- Stands on a conveyor beam and holds the air cylinder that presses box lids shut.
- Datum: beam top, and the vertical face that the cylinder's back lies on.
- Beam slot: 16 mm in front of that face, for two M6 screws 40 mm apart.
- Cylinder: behind the face, 62 mm wide, its lower end 120 mm up. It has M4 threads on its centre line at 135 mm, and 27 mm to each side at 190 mm.
- Its height must be adjustable by 4 mm up or down, with the screws put in from the front.
- Load: 314 N upward on a pad 84 mm behind the face.
- A gusset will be welded along each side edge.
- Yearly need: 30.

A pad pushed up by 314 N at 84 mm bends the upright with 26 N m. In 4 mm stainless 304, 75 mm wide less one 4.5 mm slot, that gives about 140 MPa, below yield even before the gussets help. The side edges are left straight and clear for welding.

It is one laser-cut blank bent to an angle, 207 mm high with a 35 mm foot turned forward, away from the cylinder. Two 6.6 mm holes in the foot sit over the beam's slot.

The side screws run in upright slots 14 mm long, which allow 4.7 mm each way. The centre screw has a 62 mm slot, so it never limits the setting. A further centre slot, 32 mm long, lies higher up.

The part in build123d (millimetres):

```python
"""Closer upright."""

import math
from build123d import *

LANE_Y, SHAFT_Z = 160, 675
BEAM_W = 40
BEAM_H = 80
BEAM_GAP = 160
BEAM_TOP = SHAFT_Z + BEAM_H / 2
BEAM_FACE = BEAM_GAP / 2 + BEAM_W  # from the lane's middle to a beam's outer face
BEAM_MID = BEAM_FACE - BEAM_W / 2
TOOTH_PITCH = 10
PULLEY_TEETH = 25
BELT_BACK = 1
PITCH_R = TOOTH_PITCH * PULLEY_TEETH / (2 * math.pi)
LUG_H = 5
SHEET = 1.5
BOX_H = 28
BOX_Z = SHAFT_Z + PITCH_R + BELT_BACK + LUG_H + SHEET
BOX_TOP = BOX_Z + BOX_H
BRACKET_T = 3
LOCATOR_CYLINDER = (16, 10, 54, 21, 72, 8, 24, 8)
CLOSER_CYLINDER = (20, 50, 62, 25, 140, 10, 28, 10)
PLATE_GAP = 2
MOUNT_INSET = 15
UPRIGHT_Y, UPRIGHT_T, UPRIGHT_FOOT, UPRIGHT_SCREW_X = 72, 4, 35, 20
CLOSER_SLOTS, CLOSER_SIDE_SLOT = ((62, 119), (32, 178)), 14  # length and height; the closer is set up or down in them by 4
CLOSER_H = 207
CLOSER_SPAN = (-35, 40)
PAD_T = 10
ARM_T = 6
FACING_T, FACING_SQUEEZE = 10, 3.5  # the sponge under the pad is squeezed 35% on the lid at the end of the stroke
ARM_Z = BOX_TOP + CLOSER_CYLINDER[1] + FACING_T - FACING_SQUEEZE + PAD_T
CLOSER_Z = ARM_Z + ARM_T + CLOSER_CYLINDER[7] + PLATE_GAP  # the body's rod end
CLEAR = {4: 4.5, 5: 5.5, 6: 6.6, 8: 9, 10: 11, 12: 13.5}
UP = (0, 0, 1)
BACK = (0, 1, 0)
HIGH = (Align.CENTER, Align.CENTER, Align.MAX)
CUT = Mode.SUBTRACT


def spot(x, y, z, way=UP, along=None):
    """A place whose z axis points along way."""
    return Plane((x, y, z), x_dir=along, z_dir=way).location


def drill(d, depth, *places):
    with Locations(*places):
        Cylinder(d / 2, depth, align=HIGH, mode=CUT)


def slot(length, width, depth, *places):
    with BuildSketch() as shape:
        SlotOverall(length, width)
    for place in places:
        extrude(place * shape.sketch, amount=-depth, mode=CUT)


def folded(points, t, plane):
    """The section of a bent sheet. The points are its outside and turn left; the inner radius is one thickness."""
    with BuildSketch(plane) as shape:
        with BuildLine():
            FilletPolyline(*points, radius=2 * t)
        outside = shape.pending_edges
        wire = Wire(outside)
        sides = [Face(wire.offset_2d(t, side=side)) for side in (Side.LEFT, Side.RIGHT)]
        add(min(sides, key=lambda face: face.area))
    return shape.sketch


def sweep_by(section, x=0, y=0, z=0, mode=Mode.ADD):
    way = Vector(x, y, z)
    extrude(section, amount=way.length, dir=way.normalized(), mode=mode)


def angle_bracket(x0, x1, height, foot, t=BRACKET_T):
    """An angle with its back on y = 0 and its foot toward -y."""
    sweep_by(folded([(-foot, 0), (0, 0), (0, height)], t, Plane.YZ.offset(x0)), x=x1 - x0)


def cylinder_holes(cylinder):
    """(x, z) of the four holes through a twin-rod cylinder."""
    return [(0, -MOUNT_INSET), *[(side * (cylinder[2] / 2 - 4), -cylinder[4] / 2) for side in (-1, 1)], (0, MOUNT_INSET - cylinder[4])]


def mount_holes(cylinder):
    """The three that take screws."""
    return cylinder_holes(cylinder)[1:] if cylinder == LOCATOR_CYLINDER else cylinder_holes(cylinder)[:3]


UPRIGHT_BACK = UPRIGHT_Y + UPRIGHT_T
UPRIGHT_SCREWS = [(x, LANE_Y - BEAM_MID - UPRIGHT_BACK, UPRIGHT_T) for x in (-UPRIGHT_SCREW_X, UPRIGHT_SCREW_X)]

with BuildPart() as part:
    angle_bracket(*CLOSER_SPAN, CLOSER_H, UPRIGHT_FOOT, UPRIGHT_T)
    drill(CLEAR[6], UPRIGHT_T, *UPRIGHT_SCREWS)
    slot(CLOSER_SIDE_SLOT, CLEAR[4], UPRIGHT_T, *[spot(x, 0, CLOSER_Z - BEAM_TOP - z, BACK, UP) for x, z in mount_holes(CLOSER_CYLINDER)[1:]])
    for length, z in CLOSER_SLOTS:
        slot(length, CLEAR[4], UPRIGHT_T, spot(0, 0, z, BACK, UP))

result = part.part
```
